Four posts carry a shelf above the base of a small robot. They stand on its solid bed and pass through the thin sheet deck, which must take no load.

- Bed's top face to shelf's underside: 15.5 mm
- Hole in the deck: 15 mm across; the post must not touch its edge
- An M5 screw runs from the shelf through the post into the bed
- Greatest load from shelf, equipment and a leaning hand: about 75 N down on one post, besides the screw's own clamping force of about 5 kN
- All four must be equally high, or the shelf is strained
- 800 a year

With 5 kN from the screw, the 75 N on the shelf hardly count. What matters is the bearing face and an equal height.

The post is a plain sleeve turned from 6061-T6 bar, 14 mm across and 15.5 long, with a 5.5 mm hole. It is turned and drilled on the bar, then faced to length. Facing all four against the same stop keeps them equal.

In the 15 mm deck hole it has 0.5 mm all round, so the sheet stays free. Both ends have a 0.5 mm chamfer on the outer edge, which removes the burr there. A burr on the hole's two edges, from drilling and facing, would tilt the post as well, so they have a 0.2 mm chamfer. A ring from 5.9 to 13 mm then remains to bear on, 105 mm². The pressure is 5000/105 = 48 MPa, well within what the aluminium of post, shelf and bed can take.

The part in CadQuery (millimetres):

```python
"""Shelf post."""

import cadquery as cq

CLEARANCE = {3: 3.4, 4: 4.5, 5: 5.5, 6: 6.6, 8: 9}
DECK = 115
SHELL_T = 1.5
DECK_GAP = 10
BED_TOP = DECK - SHELL_T - DECK_GAP
SHELF_Z = 119
SHELF_POST_D = 14
SHELF_POST_H = SHELF_Z - BED_TOP
POST_CHAMFER = 0.5
HOLE_CHAMFER = 0.2


post = (
    cq.Workplane("XY")
    .circle(SHELF_POST_D / 2)
    .extrude(SHELF_POST_H)
    .edges("%CIRCLE")
    .chamfer(POST_CHAMFER)
    .faces(">Z")
    .workplane()
    .hole(CLEARANCE[5])
)
post = post.edges(cq.selectors.RadiusNthSelector(0)).chamfer(HOLE_CHAMFER)  # no burr under the bearing faces

result = post
```
